Depths are measured down from the robot vacuum's top face.

- The button passes a finger's push to a small switch on the circuit board below.
- It stands in a round opening of 18.8 mm that ends at the deck's underside, 5 mm down.
- The switch has a round stem of 3.5 mm. Its end is 12.5 mm down and the switch body begins at 16.4 mm. It travels 0.3 mm.
- The button must stay in when the robot is turned over, and things laid across the top must not press it.
- It is fitted to the switch before the deck closes over it.
- 100,000 a year.

Since the deck goes on afterwards, a flange can hold the button in. It is 21.2 mm across against the 18.8 mm opening, and lies 0.3 mm below the deck's underside.

The cap is 18 mm across, 0.4 mm clear all round. Its face lies 0.5 mm below the top, so a tray or book set down there doesn't start the robot.

From the middle of the cap a stem reaches down to 14.9 mm. Its end is bored 3.48 mm and presses 2.4 mm on to the switch's stem. That leaves 1.5 mm above the switch body, five times the travel.

I mould it in clear polycarbonate, which stands up to daily pressing. The cap is hollow, with a 1.6 mm roof and 1.3 mm sides. The stem is cored too. Where its wall meets the roof, about 1 mm, 60% of the roof, is the most that leaves the visible face flat. A 6.4 mm stem with a core of 2.8 mm, narrow enough to stop the switch's stem by itself, would have a wall of 1.9 mm there, and a ring would sink in the face. So the stem is 5.1 mm across at the roof and 4.8 mm at its end. Its core is 3.4 mm wide at 12.5 mm down and runs up to the roof with a draft of 0.6 degrees, which leaves a wall of 1 mm there. Three ribs along the core, standing 0.5 mm inward, stop the switch's stem. They are 0.8 mm thick at the roof, half as thick as the roof itself, and draft to 0.6 mm at the switch's stem. The mould parts at the flange and needs no slide.

The model, in FreeCAD:

```python
"""Start button."""

import math
import FreeCAD as App
import Part
from FreeCAD import Vector

DRAFT = 0.6
PIN_TIGHT = 0.02
THIN = 1.6
START_D = 18
START_Z = 0.5
START_FLANGE_R = 10.6
START_FLANGE_Z = 5.3
STEM_TOP = 12.5


def spokes(r0, r1, width, count, z0, z1):
    """Strips that run outward from one radius to another; they narrow from z0 up to z1."""
    lean = (z1 - z0) * math.tan(math.radians(DRAFT))
    w = width / 2
    strip = Part.makeWedge(r0, z0, -w, -w + lean, r0 + lean,
                           r1, z1, w, w - lean, r1 - lean)
    strip.rotate(Vector(0, 0, 0), Vector(1, 0, 0), 90)  # the wedge narrows along y; stand it up
    return [strip.rotated(Vector(0, 0, 0), Vector(0, 0, 1), i * 360 / count) for i in range(count)]


def revolved(points):
    """A solid of revolution about z from its section (r, z)."""
    corners = [Vector(r, 0, z) for r, z in points]
    section = Part.Face(Part.makePolygon(corners + corners[:1]))
    return section.revolve(Vector(0, 0, 0), Vector(0, 0, 1), 360)


def make_start_button():
    """A clear cap on the start switch; its flange keeps it under the deck"""
    r, roof, end = START_D / 2, START_Z + THIN, STEM_TOP + 2.4
    button = revolved([(0, START_Z), (r - 0.5, START_Z), (r - 0.1, START_Z + 0.4), (r, START_FLANGE_Z), (START_FLANGE_R, START_FLANGE_Z), (START_FLANGE_R, START_FLANGE_Z + 1.2),
                       (r - 1.3, START_FLANGE_Z + 1.2), (r - 1.4, roof), (2.55, roof), (2.4, end), (0, end)])
    button = button.cut(Part.makeCylinder((3.5 - PIN_TIGHT) / 2, end + 1 - STEM_TOP, Vector(0, 0, STEM_TOP)))
    depth = STEM_TOP - roof
    lean = depth * math.tan(math.radians(DRAFT))
    button = button.cut(Part.makeCone(3.4 / 2 - lean, 3.4 / 2, depth, Vector(0, 0, roof)))  # leaves a wall that doesn't sink the face
    button = button.fuse(spokes(1.1, 2.1, 0.8, 3, roof - 0.5, STEM_TOP))  # ribs that stop the switch's stem
    return button.removeSplitter()


result = make_start_button()
Part.show(result)
```
